An aluminium box for power electronics on a drone is shut by a nylon lid, and this gasket keeps out spray and the evening hose. 40,000 a year.

The box's edge follows these corners, in mm from the aircraft's middle, mirrored across x = 0 (corner radius in brackets): (123, 222) [5], (123, 179) [4], (158, 179) [4], (158, 306) [4], (29.5, 338) [1.5], (29.5, 394) [4]. Its rim is milled flat.

In the lid a groove runs along that line, from 0.2 mm outside it to 2.8 mm inside, 1.6 mm deep. With the lid down, the groove's floor stands 2.0 mm above the rim. The lid is only 2.5 mm thick and is held at points up to 160 mm apart, so it can't take much push. The gasket has to stay in the groove when the lid is lifted off and turned over.

The lid decides this one. Solid rubber would need a hard squeeze to follow the rim and would bow the lid up between its fixings. A soft closed-cell sponge takes a deep squeeze for little force and doesn't soak up water.

I choose sheet 3 mm thick. Closed to 2 mm it gives up a third of its height, so a few tenths of bow in the lid still leave it pressed.

The strip is 3.3 mm wide for a 3 mm groove. That wedges it by 0.15 mm on each side, and it stays put without adhesive when the lid is off.

It is one closed ring, cut in a single stroke with a steel-rule die, so there is no joint to leak. The price is the sheet wasted inside the ring. The outline is the box's own, moved out by 0.35 mm.

The model, in CadQuery:

```python
"""Block gasket. The box's corners are drawn with their y negative; its rim is at z = 0."""

import cadquery as cq

BEAM_IN = 158
FOAM_T, FOAM_GAP, FOAM_GRIP = 3, 2, 0.15      # the long lids have a soft closed-cell sponge, squeezed by a third

CHEEK_IN = 29.5
BLOCK_WING = -179
BLOCK_BACK = -222
BLOCK_SHOULDER = -306
BOOM_ROOT = -338
BOOM_END = -394

LID_GROOVES = (-0.2, 2.8)


def block_plan():
    """The block's corners, each as x, y and radius."""
    half = [(123, BLOCK_BACK, 5), (123, BLOCK_WING, 4), (BEAM_IN, BLOCK_WING, 4), (BEAM_IN, BLOCK_SHOULDER, 4),
            (CHEEK_IN, BOOM_ROOT, 1.5), (CHEEK_IN, BOOM_END, 4)]
    return half + [(-x, y, r) for x, y, r in half[::-1]]


def flat_gasket(plan, inset, width, gap, thickness):
    """Drawn unsqueezed, so it overlaps the rim at z = 0 and the groove's floor at z = gap equally."""
    spare = (thickness - gap) / 2
    block = (
        cq.Workplane("XY", origin=(0, 0, -spare))
        .polyline([(x, y) for x, y, r in plan])
        .close()
        .extrude(thickness)
    )
    for x, y, r in plan:
        block = block.edges(cq.selectors.NearestToPointSelector((x, y, gap / 2))).fillet(r)

    outline = block.faces("<Z").wires()
    outer = outline.toPending().offset2D(-inset).extrude(thickness, combine=False)
    inner = outline.toPending().offset2D(-inset - width).extrude(thickness, combine=False)
    return outer.cut(inner)


result = flat_gasket(
    block_plan(),
    LID_GROOVES[0] - FOAM_GRIP,
    LID_GROOVES[1] - LID_GROOVES[0] + 2 * FOAM_GRIP,
    FOAM_GAP,
    FOAM_T,
)
```
